- Keeps a pair of angular contact bearings in the motor housing of a screw drive.
- Datum: the bearings' axis, and the outer ring's end face.
- Outer ring: 22 mm across. It stands 0.4 mm out of the housing, 0.16 at the tightest tolerances, and must be clamped.
- The inner ring and the screw turn and must run clear.
- Housing: 31 mm wide here and 15.5 mm high above the axis, four M3 threads on a 16 mm radius, on the diagonals.
- Axial load on this part: 2.35 kN peak, away from the housing, coming and going with every stride.
- A moving carriage stops 4.9 mm from the ring's face, and comes up to 1 mm nearer when its end buffers are squeezed.
- 360 a year.

The thickness has to fit between the bearing and the carriage. At 3 mm the plate leaves 1.9 mm at the end of travel and still about 1 mm with the buffers squeezed. For the same reason the screws are countersunk: a head standing proud would be struck.

The plate bears only on the outer ring. Its 18.5 mm bore laps that ring by 1.75 mm all round and leaves the turning parts free. Because the ring stands proud, the plate never touches the housing, and the screws' pull goes into the bearings.

The peak load is 590 N a screw. The countersinks are 6.7 mm across; a plate of 33 mm square, 2 wider than the housing, keeps 1.8 mm of metal outside them. I mill it from 7075, since it is thin and loaded anew at every step.

CAD program (OpenSCAD, mm):

```openscad
// Bearing retainer. The bearings' axis is z; z = 0 is the countersunk face toward the carriage, and the face at z = 3 bears on the outer ring.

$fn = 96;

BLOCK_W = 31;
RETAINER_T = 3;
RETAINER_HOLES = [for (k = [0:3]) 16 * [cos(45 + 90 * k), sin(45 + 90 * k)]];
CLEARANCE = 3.4;  // M3
SINK = 2.24;  // ISO 10642 head across, in diameters
eps = 0.01;

module centred(width, height, radius) {
    offset(r = radius)
        square([width - 2 * radius, height - 2 * radius], center = true);
}

// 90 degree countersink on the face at z = 0
module sunk_hole(size, clearance, depth) {
    mouth = SINK * size;
    translate([0, 0, -eps]) {
        cylinder(d = clearance, h = depth + 2 * eps);
        cylinder(r1 = mouth / 2 + eps, r2 = clearance / 2, h = (mouth - clearance) / 2 + eps);
    }
}

module retainer() {
    difference() {
        linear_extrude(RETAINER_T)
            centred(BLOCK_W + 2, BLOCK_W + 2, 3);
        translate([0, 0, -eps])
            cylinder(d = 18.5, h = RETAINER_T + 2 * eps);
        for (p = RETAINER_HOLES)
            translate(p)
                sunk_hole(3, CLEARANCE, RETAINER_T);
    }
}

retainer();
```
